- Closes the tail of a robot joint's case, lets the status lamp inside shine out, and vents the case.
- Datum: output axis at the case's back, tail toward +x.
- Opening in the case's 1.8 mm wall: from z = 9 up to the cover at z = 40. It starts at x = 51.6 on the side y = 33.5, follows a 20 mm corner radius, and runs along the end face x = 73 to y = -3.5.
- A socket bezel fills the neighbouring side up to x = 71.1.
- The cover traps the window from above; glue is allowed.
- Load: handling only. Indoor use.
- 250 needed a year.

It has to glow along its whole length and follow a curved wall, so I print it in white resin, which scatters the lamp's light. At 250 a year a mould is not needed.

The band is 30.8 mm high in the 31 mm opening, flush outside. It is 1.7 mm thick, and starts 0.1 mm clear of the case. Its top edge, at z = 39.8, stays 0.2 mm below the cover: at the full 31 mm, a print 0.1 mm too tall, or a film of glue on the sill, would hold the cover off the case. If the band rises by all of that play, the tongue still reaches 0.8 mm behind the rim.

The cover only keeps the band down. At the bottom, a 1 mm tongue reaches 1 mm down behind the case's rim round the corner, with 0.1 mm of play, so the band cannot be pushed out while the glue sets or if it lets go. A 1 mm pinhole in the end face, 6 mm above the sill, lets the case breathe.

CAD program (FreeCAD, mm):

```python
"""Thick window."""

import FreeCAD as App
import Part
from FreeCAD import Vector

HEIGHT, SILL = 45, 9
CASE_R, TAIL_X, TAIL_R, LOBE_X, LOBE_R, NOTCH_Y, WALL = 33.5, 73, 20, 47.5, 15, -3.5, 1.8
HUB_PROUD = 1.5
COVER_T = 3.5
WINDOW_X, PINHOLE_D, PINHOLE_Y, PINHOLE_UP, TONGUE, INSERT_PLAY = 51.6, 1, 11, 6, 1, 0.1
SOCKET_FACE = NOTCH_Y + WALL
SEAM = HEIGHT - HUB_PROUD - COVER_T
UP = Vector(0, 0, 1)


def block(x0, x1, y0, y1):
    return Part.makeBox(x1 - x0, y1 - y0, HEIGHT, Vector(x0, y0, 0))


def case_plan(inset=0):
    """Round at the output, with a long lobe for the sockets and a short one for the motor."""
    r, tail, lobe, notch = CASE_R - inset, TAIL_X - inset, LOBE_X - inset, NOTCH_Y + inset
    edges = [
        Part.makeCircle(r, Vector(0, 0, 0), UP, 90, 270),
        Part.makeLine(Vector(0, -r, 0), Vector(LOBE_X - LOBE_R, -r, 0)),
        Part.makeCircle(LOBE_R - inset, Vector(LOBE_X - LOBE_R, LOBE_R - CASE_R, 0), UP, 270, 360),
    ]
    edges += Part.makePolygon([
        Vector(lobe, LOBE_R - CASE_R, 0),
        Vector(lobe, notch, 0),
        Vector(tail, notch, 0),
        Vector(tail, CASE_R - TAIL_R, 0),
    ]).Edges
    edges += [
        Part.makeCircle(TAIL_R - inset, Vector(TAIL_X - TAIL_R, CASE_R - TAIL_R, 0), UP, 0, 90),
        Part.makeLine(Vector(TAIL_X - TAIL_R, r, 0), Vector(0, r, 0)),
    ]
    return Part.Face(Part.Wire(edges))


def case_band(outer, inner, z, height):
    """A band that follows the case's wall, between two insets."""
    plan = case_plan(outer).cut(case_plan(inner))
    return plan.translated(Vector(0, 0, z)).extrude(Vector(0, 0, height))


def make_window():
    """The status lamp shines through this band; a pinhole vents the case."""
    span = block(WINDOW_X + INSERT_PLAY, TAIL_X + 1, SOCKET_FACE + 1, CASE_R + 1).fuse(
        block(TAIL_X - WALL + INSERT_PLAY, TAIL_X + 1, NOTCH_Y - 1, SOCKET_FACE + 2))
    # stays below the cover, so that the cover seats on the case
    window = case_band(0, WALL - INSERT_PLAY, SILL, SEAM - SILL - 2 * INSERT_PLAY).common(span)

    # a tongue behind the case's rim
    tongue_span = block(WINDOW_X + 5, TAIL_X, PINHOLE_Y + 9, CASE_R)
    tongue = case_band(WALL + INSERT_PLAY, WALL + INSERT_PLAY + TONGUE, SILL - TONGUE, 3 * TONGUE).common(tongue_span)
    bridge = case_band(WALL / 2, WALL + TONGUE / 2, SILL, 2 * TONGUE).common(tongue_span)

    pinhole = Part.makeCylinder(PINHOLE_D / 2, 2 * WALL, Vector(TAIL_X, PINHOLE_Y, SILL + PINHOLE_UP), Vector(-1, 0, 0))
    return window.fuse(bridge).fuse(tongue).cut(pinhole).removeSplitter()


result = make_window()
Part.show(result)
```
